Design the piece that holds a driven wheel's axle bearings on the side of a 230 kg skid-steered robot; 40 are needed a year. Taking the outer face of the 8 mm frame plate as datum and outward as positive, the plate has a 110.3 mm hole and six M8 threads on a 132 mm circle, a gearmotor with a 70 mm spigot and four M6 threads on a 90 mm circle meets the piece at −13 mm, two 32006 tapered roller bearings (30 × 55 × 17) lie at 3 to 20 and 53 to 70 mm, a 38 × 55 × 7 lip seal lies at 73 to 80 mm, and the turning wheel hub starts at 83 mm. The wheel's middle is at 87 mm and carries up to 1,130 N, with side forces at the ground 200 mm below the axle when the robot turns, in dust and spray.

Everything here is round about one axis, so it is turned from 7075-T7351 bar and then drilled.

A 110 mm spigot centres it in the plate, and a 150 × 12 mm flange takes the six M8 screws. From there a 70 mm barrel reaches out to 81 mm, which leaves 2 mm to the wheel hub. Carrying the bearings outward keeps the wheel's overhang short: with bearing centres at 11.5 and 61.5 mm, the outer one sees 1,130 × 75.5 / 50 = 1.7 kN from the weight.

A rib with a 48 mm bore stands between the cups. Both seat against it, so the bearings work back to back and resist the side forces well. The seats have 0.06 mm of interference, at most 0.06 / 55 × 71,700 = 78 MPa of hoop stress. That is far below yield, but it never lets up and pulls across the bar's grain, where 7075-T6 can crack by stress corrosion in the wet from as little as about 50 MPa. T6 is therefore the wrong temper for a wheel in spray. T7351 resists such cracking to well over 200 MPa; it yields somewhat sooner than T6, but still at more than four times the stress of this fit. The outer seat runs on to hold the seal.

A 70 mm bore at the inner end centres the gearmotor. Its four screws go in from outside, with their heads sunk in the flange.

The model, in FreeCAD:

```python
"""Hub housing, of 7075-T7351: the cups' press fit could crack T6 in the wet. Two tapered rollers back to back; the gearmotor is spigoted to its inner face.
z runs outward from the middle of the robot; the outer face of the frame plate is at z = 253."""

import FreeCAD as App
import Part
from FreeCAD import Vector

CLEAR = {3: 3.4, 4: 4.5, 5: 5.5, 6: 6.6, 8: 9, 10: 11}  # ISO 273 medium
SPOT = {3: 6.5, 4: 8, 5: 10, 6: 11, 8: 15, 10: 18}  # DIN 974 counterbores
LEAD = 0.5
DRIVE_Y = 240
DRIVE_PILOT = 70
DRIVE_PCD = 90
HUB_PILOT, HUB_FLANGE, HUB_FLANGE_T, HUB_PCD, HUB_BARREL = 110, 150, 12, 132, 70
ROLLER, ROLLER_Y = (30, 55, 17), (256, 306)  # ISO 355 32006 tapered rollers
CUP_FIT = 0.06  # interference of the cups in their aluminium housing
HUB_Y = 335
TUBE = 40
FRAME_Y = 225
SIDE_T = 8
FRAME_FACE = FRAME_Y + TUBE / 2
SIDE_FACE = FRAME_FACE + SIDE_T


def half_section(*corners):
    """The section of a round piece through (diameter, z) corners, all square; a third number chamfers the corner, or rounds it if negative."""
    points, out = [Vector(c[0] / 2, 0, c[1]) for c in corners], []
    for k, (corner, p) in enumerate(zip(corners, points)):
        edge = corner[2] if len(corner) > 2 else 0
        a = (points[k - 1] - p).normalize()
        b = (points[(k + 1) % len(points)] - p).normalize()
        out.append((edge, p + a * abs(edge), p + b * abs(edge), p + (a + b) * abs(edge)))
    edges = []
    for k, (edge, start, end, centre) in enumerate(out):
        if edge > 0:
            edges.append(Part.LineSegment(start, end).toShape())
        elif edge < 0:
            middle = centre + (start + end - centre * 2).normalize() * -edge
            edges.append(Part.Arc(start, middle, end).toShape())
        edges.append(Part.LineSegment(end, out[(k + 1) % len(out)][1]).toShape())
    return Part.Face(Part.Wire(edges))


def circle_of(r, z, count, start=0):
    """Places on a bolt circle, in the face that is drilled."""
    return [App.Rotation(Vector(0, 0, 1), start + k * 360 / count).multVec(Vector(r, 0, z)) for k in range(count)]


def drilled(shape, places, d, depth):
    return shape.cut([Part.makeCylinder(d / 2, depth + LEAD, at - Vector(0, 0, depth)) for at in places])


def counterbored(shape, places, m, sink, depth):
    shape = drilled(shape, places, SPOT[m], sink)
    return drilled(shape, places, CLEAR[m], depth)


inner, outer, face, cup = ROLLER_Y[0] + ROLLER[2], ROLLER_Y[1], SIDE_FACE + HUB_FLANGE_T, ROLLER[1] - CUP_FIT
section = half_section((DRIVE_PILOT, DRIVE_Y, LEAD), (HUB_PILOT, DRIVE_Y, 1), (HUB_PILOT, SIDE_FACE), (HUB_FLANGE, SIDE_FACE, LEAD), (HUB_FLANGE, face, 1), (HUB_BARREL, face, -2), (HUB_BARREL, HUB_Y - 1, 1),
                       (cup, HUB_Y - 1, LEAD), (cup, outer), (cup - 7, outer), (cup - 7, inner), (cup, inner), (cup, ROLLER_Y[0] - 2, LEAD), (DRIVE_PILOT, ROLLER_Y[0] - 2))
housing = section.revolve(Vector(0, 0, 0), Vector(0, 0, 1), 360)
housing = drilled(housing, circle_of(HUB_PCD / 2, face, 6), CLEAR[8], HUB_FLANGE_T)
housing = counterbored(housing, circle_of(DRIVE_PCD / 2, face, 4, 45), 6, 8, face - DRIVE_Y)

result = housing
Part.show(result)
```
